A clear run of seal is needed between a drone's antenna dome and the flat disc that it is screwed to. Sizes are from their common axis.

The disc's radius is 113.3 mm. The dome stands on it with a wall 1.8 mm wide, of 113 mm outer radius. Four screws at radius 107 mm, at 30, 120, 210 and 300°, come in from outside, so rain can follow them down. Each passes through a pillar that joins the dome's wall; the pillar's flat foot is level with the wall's, 7 mm wide, and reaches in to radius 103.5 mm. Under it, around the screw, the dome has a round stop, 5 mm across and 0.8 mm high, which rests on the disc and sets the gap. The dome is opened only for repair. IP54; 200 a year.

The stops fix the gap at 0.8 mm, so a 1.2 mm foam sheet is squeezed by a third, whatever the screws' torque. It has an adhesive back and stays on the disc when the dome is lifted.

The band runs from radius 109.5 to 113.2 mm. That is twice as wide as the dome's wall, which allows for a dome set slightly off centre, and it ends just inside the disc's edge.

Water that follows a screw would come out inside the band. So a 10 mm ear surrounds each screw, with a 5.1 mm hole that just clears the stop. The pillar's 7 mm foot squeezes the ear all round the hole, but at its narrowest that ring is only (7 − 5.1) / 2 = 0.95 mm wide. So the first dome must be splashed as IP54 asks, then opened and checked for water round the screws. If any has passed, the pillar's foot must grow to 9 mm: the ring is then (9 − 5.1) / 2 = 1.95 mm wide, and the foot still lands within the ear.

I cut the ring in one piece by laser. Strips would waste less sheet, but every joint between them is a place to leak.

CAD program (CadQuery, mm):

```python
"""Lid gasket."""

import math
import cadquery as cq


def polar(r, angle):
    return r * math.cos(math.radians(angle)), r * math.sin(math.radians(angle))


def ring_of(count, diameter, start=0):
    return [polar(diameter / 2, start + 360 * k / count) for k in range(count)]


GASKET_T = 1.2
DOME_R = 113
DOME_SCREW_R = 107
DOME_SCREW_ANGLE = 30
DOME_SCREWS = ring_of(4, 2 * DOME_SCREW_R, DOME_SCREW_ANGLE)


posts = cq.Workplane("XY").pushPoints(DOME_SCREWS).circle(10 / 2).extrude(GASKET_T)
holes = cq.Workplane("XY").pushPoints(DOME_SCREWS).circle(5.1 / 2).extrude(GASKET_T)

gasket = (
    cq.Workplane("XY")
    .circle((2 * DOME_R + 0.4) / 2)
    .circle((2 * DOME_R - 7) / 2)
    .extrude(GASKET_T)
    .union(posts)
    .cut(holes)
)

result = gasket
```
